This is the back of a small wireless motion sensor that clicks on to a therapy ball. Heights count from the seat on which it rests. The seat's rim is 56.3 × 34.3 mm inside and 3.5 mm high, with a ledge 44 mm long, 1.6 mm wide and 2 mm high along one long side. Two studs, 36 mm apart, stand 4.7 mm high, with 5 mm heads and 6 mm hexagon collars. Behind each head closes a hairpin of 0.9 mm wire, centred at height 2.25 mm; its loop, 7.1 mm wide inside, is centred 8.8 mm from the stud toward the ledge. Between the studs lies a 22 mm charging coil, 1 mm thick, which must charge through the part. A cover of 56 × 34 mm with 2 mm walls meets it at height 3.6 mm, and an inner deck closes it at 5 mm. Water at the studs must not reach the electronics (IP22). The latch needs up to 34 N. Yearly need: 800.

Charging rules out metal here, and the many small walls call for moulding. PC-ABS is tough and bonds well to a cover of the same plastic.

The floor is 1.8 mm thick, which puts a 0.9 mm wire lying on it at the height of 2.25 mm. Two 7.5 mm holes pass the studs and their collars. Beside each hole two 1.2 mm walls rise to the deck and, with the case's edge, shut the wet pocket off from coil and electronics.

In each pocket a 6.8 mm ring holds the hairpin's loop, and a small post between its tips keeps the legs open while the sensor is off.

Outside, the back is 56 × 34 mm, and a 1 mm chamfer centres it in the rim before the springs meet the studs. A rebate with 0.25 mm of play takes the ledge. Above the seam a 1.2 mm tongue stands inside the cover with a 0.1 mm gap for adhesive.

The part in build123d (millimetres):

```python
"""Sensor base."""

import math
from build123d import *

DRAFT = 1
RIB_DRAFT = 0.6
ROOT_R = 0.3
SEAT_FIT = 0.15  # round the sensor: the rim holds its angle within 0.4 degrees
LEDGE_L, LEDGE_W, LEDGE_H = 44, 1.6, 2
LEDGE_PLAY = 0.25
STUD_PITCH = 36
SENSOR_L = 56
SENSOR_W = 34
SENSOR_R = 6
CASE_WALL = 2
BASE_H, BASE_FLOOR, BASE_CHAMFER = 3.6, 1.8, 1  # the chamfer centres the sensor in the rim before the springs meet the studs
DECK_Z = 5  # top of the base's tongue and spring pockets
INNER_WALL, CASE_PLAY = 1.2, 0.1  # the tongue, and the bond line round it
HOLLOW = CASE_WALL + CASE_PLAY + INNER_WALL  # from the outside to the base's hollow
SOCKET_D, SOCKET_LEAD = 7.5, 0.4
SPRING_BACK = 8.8
SPRING_BOSS_D, SPRING_BOSS_CORE, SPRING_BOSS_H = 6.8, 4.8, 1.4
SPREADER, SPREADER_T, SPREADER_AT = 1.6, 1.1, 5.6  # a post between the tips keeps the legs open and centred while the sensor is off
POCKET_X, POCKET_Y = 13.2, 7.2  # the walls that shut each socket off from the electronics
BASE = (Align.CENTER, Align.CENTER, Align.MIN)
SIDES = (-1, 1)


def tan(degrees):
    return math.tan(math.radians(degrees))


STUDS = [(side * STUD_PITCH / 2, 0) for side in SIDES]


def taper(d, z0, z1, draft):
    """A round pin of diameter d at z0 that widens by its draft toward z1."""
    wide = d + 2 * abs(z1 - z0) * tan(draft)
    radii = (d / 2, wide / 2) if z1 > z0 else (wide / 2, d / 2)
    return Solid.make_cone(*radii, abs(z1 - z0), Plane.XY.offset(min(z0, z1)))


def edges_at(part, z):
    return part.edges().filter_by(lambda edge: all(abs((edge @ k).Z - z) < 1e-4 for k in (0, 0.4, 1)))


def ledge(play):
    """The ledge along the seat's lower side, standing on Z = 0; with play, the rebate for it in the sensor's back."""
    with BuildPart() as part:
        with BuildSketch(), Locations((0, -SENSOR_W / 2 - SEAT_FIT)):
            RectangleRounded(LEDGE_L + 2 * play, 2 * (LEDGE_W + play), ROOT_R + play)
        extrude(amount=LEDGE_H + play, taper=DRAFT)
    return part.part


def case_outline(inset):
    """The case's outline at its seam, set in all round."""
    return SENSOR_L - 2 * inset, SENSOR_W - 2 * inset, SENSOR_R - inset


end, edge, _ = (size / 2 for size in case_outline(HOLLOW - INNER_WALL / 2))
with BuildPart() as part:
    with BuildSketch(Plane.XY.offset(BASE_H)):
        RectangleRounded(*case_outline(0))
    extrude(amount=-BASE_H, taper=DRAFT)
    chamfer(part.edges().group_by(Axis.Z)[0], BASE_CHAMFER)
    with BuildSketch(Plane.XY.offset(BASE_H)):
        RectangleRounded(*case_outline(CASE_WALL + CASE_PLAY))
    extrude(amount=DECK_Z - BASE_H, taper=DRAFT)
    with BuildSketch(Plane.XY.offset(BASE_FLOOR)):
        RectangleRounded(*case_outline(HOLLOW))
    extrude(amount=DECK_Z, taper=-DRAFT, mode=Mode.SUBTRACT)
    for size in ((INNER_WALL, POCKET_Y + INNER_WALL + edge), (end - POCKET_X + INNER_WALL, INNER_WALL)):
        with BuildSketch(Plane.XY.offset(BASE_FLOOR)), Locations((POCKET_X - INNER_WALL, POCKET_Y + INNER_WALL)):
            Rectangle(*size, align=(Align.MIN, Align.MAX))
        mirror(extrude(amount=DECK_Z - BASE_FLOOR, taper=RIB_DRAFT), Plane.YZ)
    with Locations(*[(x, -SPRING_BACK) for x, _ in STUDS]):
        add(taper(SPRING_BOSS_D, BASE_FLOOR, BASE_FLOOR + SPRING_BOSS_H, -DRAFT))
        add(taper(SPRING_BOSS_CORE, BASE_FLOOR, BASE_FLOOR + SPRING_BOSS_H, DRAFT), mode=Mode.SUBTRACT)
    with Locations(*[(x, SPREADER_AT, BASE_FLOOR) for x, _ in STUDS]):
        Box(SPREADER, SPREADER_T, SPREADER_T, align=BASE)
    fillet(edges_at(part, BASE_FLOOR), ROOT_R)
    with Locations(Plane.XY.rotated((180, 0, 0))), Locations(*STUDS):
        CounterSinkHole(SOCKET_D / 2, SOCKET_D / 2 + SOCKET_LEAD, BASE_FLOOR, 90)
    add(ledge(LEDGE_PLAY), mode=Mode.SUBTRACT)

result = part.part
```
